At a 1000 A end of a busbar fitting, five bare blades stick out. Design the earthed guard on the PE side.

Datum: the housing's end face at mid-height; x outward, y toward PE. The PE blade is 100 high, ends at x = 102 and must lie against the guard, its outer face at y = 36. The joint cover outside needs the guard's outer face at y = 38.5. The housing is 160 high.

Anchor blocks offer M6 threads at y = 15, z = ±69. The bars leave through the end face packed 24 wide, with sponge seals above and below, 113.5 high in all. Beside them a sponge gasket, from y = 12 to 24, must be squeezed from 6 to 4 mm against a wall that ends at x = −4. A matching guard covers the other half from y = 0.

It must not fit on the wrong side: only here does the cover have a notch, 5 wide and 6 deep, at y = 26, z = 55 to 58. Expect a hand's 150 N at the tip.

One folded angle does it: a foot on the end face and a cheek beside the blades. It is 2.5 mm steel, laser-cut, folded at 2.5 inside radius and zinc-plated. That thickness just fills the space between the PE blade and the outer face.

The cheek is 156 high and 106 long, so it stands 4 mm beyond the blade and takes a knock first. At 150 N on the tip the fold sees 150 × 106 ÷ (156 × 2.5²/6) = 98 MPa, and the cheek bends about 1.3 mm; aluminium would bend three times as far. The tip's corners are rounded to 4 mm.

The foot lies flat on the end face, which sets the gasket's squeeze. It is cut out for half of a throat 27 × 113.5, so 1.5 mm clear of the bars, and has two 6.6 mm screw holes. A 3 mm hole at y = 26, z = 55.5 takes a pressed stud that enters the notch. On the wrong side the stud meets solid cover.

The part in build123d (millimetres):

```python
"""Main earth plate."""

import math
from build123d import *

Z = Vector(0, 0, 1)
POLES = ("PE", "L1", "L2", "L3", "N")
LIVE = POLES[1:]
BAR_T, PE_T = 4, 2
MAIN_BAR_H = 100
EPOXY, TAPE_T, TAPE_LAYERS = 0.25, 0.125, 2  # a seamless coat on each welded conductor, and layers of half-lapped tape over it
FILM = EPOXY + TAPE_LAYERS * 2 * TAPE_T
STACK_PITCH = BAR_T + 2 * FILM
STACK = PE_T + len(LIVE) * STACK_PITCH
PE_TIP = -35
MAIN_TIP = 102
EDGE = 5  # from the live copper to the covers
STRIP_T = EDGE - FILM
WALL = 3
LIP_OUT = 22
COVER_H = WALL + LIP_OUT
MAIN_SIDE_H = MAIN_BAR_H + 2 * EDGE
BLOCK_H = LIP_OUT
RIB_PITCH = 30
PLATE_T, PLATE_R = 2.5, 2.5  # steel, so that a hand's 150 N at the tip doesn't bend them onto the bars
PLATE_PROUD = 4  # of the tips, so that the plates take a knock first
MAIN_PLATE_L = MAIN_TIP + PLATE_PROUD
PLATE_INSET, PLATE_CORNER, PLATE_GAP = 2, 4, 1
EARTH_FOOT = PE_T / 2 - PE_TIP + PLATE_T
THROAT_CLEAR = 1.5  # between the feet and the stack
KEY_D = 3
KEY_Y = 26
SEAL_T = 6
M6_CLEAR = 6.6


def ribbon(path, radii, t):
    """A band t thick along path, bent at each corner to its middle radius."""
    path = [Vector(p) for p in path]
    ways = [(b - a).normalized() for a, b in zip(path, path[1:])]
    sides, rounds = [], []
    for half in (t / 2, -t / 2):
        corners = []
        for point, a, b, radius in zip(path[1:], ways, ways[1:], radii):
            turn = a.cross(b).Z
            if abs(turn) > 1e-6:
                corners.append(point + Z.cross(a + b) * (half / (1 + a.dot(b))))
                rounds.append((corners[-1], radius - half * math.copysign(1, turn)))
        sides.append([path[0] + Z.cross(ways[0]) * half, *corners, path[-1] + Z.cross(ways[-1]) * half])
    with BuildSketch() as band:
        Polygon(*sides[1], *sides[0][::-1], align=None)
        for corner, radius in rounds:
            fillet(band.vertices().sort_by_distance(corner)[0], radius)
    return band.sketch


def foot_openings(side_h, keyed):
    """What is cut out of a pair of end plates: the throat, four screw holes, and the hole for an earth plate's stud."""
    with BuildSketch() as openings:
        RectangleRounded(STACK + 2 * THROAT_CLEAR, side_h + 2 * (SEAL_T - STRIP_T), THROAT_CLEAR)
        with GridLocations(RIB_PITCH, side_h + 2 * WALL + BLOCK_H, 2, 2):
            Circle(M6_CLEAR / 2)
        if keyed:
            with Locations(key_place(side_h)):
                Circle(KEY_D / 2)
    return openings.sketch


def key_place(side_h):
    """Across and up from the middle of an end: before the cover's floor, and just clear of the block."""
    return KEY_Y, side_h / 2 + WALL - PLATE_GAP - KEY_D / 2


def plate_path(length, foot):
    return [(PLATE_T / 2, PLATE_GAP / 2), (PLATE_T / 2, foot - PLATE_T / 2), (length, foot - PLATE_T / 2)], [PLATE_R + PLATE_T / 2]


side_h = MAIN_SIDE_H
length = MAIN_PLATE_L
foot = EARTH_FOOT
keyed = True

with BuildPart() as part:
    extrude(ribbon(*plate_path(length, foot), PLATE_T), side_h / 2 + COVER_H - PLATE_INSET, both=True)
    fillet(part.edges().filter_by(Axis.Y).group_by(Axis.X)[-1], PLATE_CORNER)
    extrude(Plane.YZ * foot_openings(side_h, keyed), PLATE_T, mode=Mode.SUBTRACT)

result = part.part
```
